- The pressure tube of a short oil cylinder. A piston with a PTFE seal runs in its 70 mm bore.
- Datum: the front joint face. The rear joint face lies at 58.
- Each end takes a cover with a spigot of 69.95, 10 long. A 66 x 2 O-ring sits in the spigot on a 67 mm groove floor, 4 to 8 mm from the joint.
- Each cover has twelve M5 screws on a 120 mm circle, first at 15°. They reach 8 mm into the barrel at the rear and 8.5 at the front.
- At the joint, the front cover is 130 mm across, the rear one 135.
- Pressure is 14 MPa, 21 at proof, when each cover pulls with 75.5 kN.
- Coolant mist outside, oil inside. 600 a year.

The screws size this tube. At 130 mm outside, 2.5 mm of steel remains outside the M5 threads. Hoop stress at the bore is then only 38 MPa at proof, so plain C45 is ample.

The holes are drilled 15 deep and tapped 12. Those from opposite ends leave about 26 mm of solid steel between them. At proof each screw pulls 75.5 / 12 = 6.3 kN on at least 7.5 mm of thread.

On its groove floor the O-ring stands 67 + 2 x 2 = 71 mm across, more than the bore. Each end therefore opens to 71.4 over 2 mm, and the ring is squeezed in without meeting a sharp edge.

Both ends are alike, so the barrel can't be fitted the wrong way round. It is turned from heavy tube, drilled, tapped and honed for the seal. Paint covers the outside; the bore is masked.

The model, in FreeCAD:

```python
"""Barrel."""

from math import cos, radians, sin, tan
import FreeCAD as App
import Part
from FreeCAD import Vector

BORE = 70
EDGE = 0.5  # broken edges
LEAD_L, LEAD_R = 2, 0.7  # length of the seals' lead-ins; rise of those in bores
POINT = 140  # drill point
BODY_D = 130
BARREL_H = 58
M5 = 5
M5_CORE = 4.2
SCREW_CIRCLE, SCREW_N, SCREW_START = 120, 12, 15
BARREL_TAP, BARREL_DRILL = 12, 15  # depths, with the tap's lead
SCREW_ANGLES = [radians(SCREW_START + i * 360 / SCREW_N) for i in range(SCREW_N)]
SCREW_PLACES = [Vector(SCREW_CIRCLE / 2 * cos(a), SCREW_CIRCLE / 2 * sin(a), 0) for a in SCREW_ANGLES]


def turned(outline):
    """Revolves an outline of (radius, z) about the axis."""
    points = [Vector(r, 0, z) for r, z in outline]
    section = Part.Face(Part.makePolygon(points + points[:1]))
    return section.revolve(Vector(0, 0, 0), Vector(0, 0, 1), 360)


def point_h(d, angle=POINT):
    return d / 2 / tan(radians(angle / 2))


def blind_hole(d, depth, thread, thread_depth):
    """What a drill, and a tap after it, take out along +z."""
    return turned([(0, 0), (thread / 2, 0), (thread / 2, thread_depth), (d / 2, thread_depth),
                   (d / 2, depth), (0, depth + point_h(d))])


half = BARREL_H / 2
barrel = turned([(BORE / 2 + LEAD_R, 0), (BODY_D / 2 - EDGE, 0), (BODY_D / 2, EDGE),
                 (BODY_D / 2, half), (BORE / 2, half), (BORE / 2, LEAD_L)])
screw_hole = blind_hole(M5_CORE, BARREL_DRILL, M5, BARREL_TAP)
barrel = barrel.cut([screw_hole.translated(place) for place in SCREW_PLACES])
barrel = barrel.fuse(barrel.mirror(Vector(0, 0, half), Vector(0, 0, 1)))

result = barrel
Part.show(result)
```
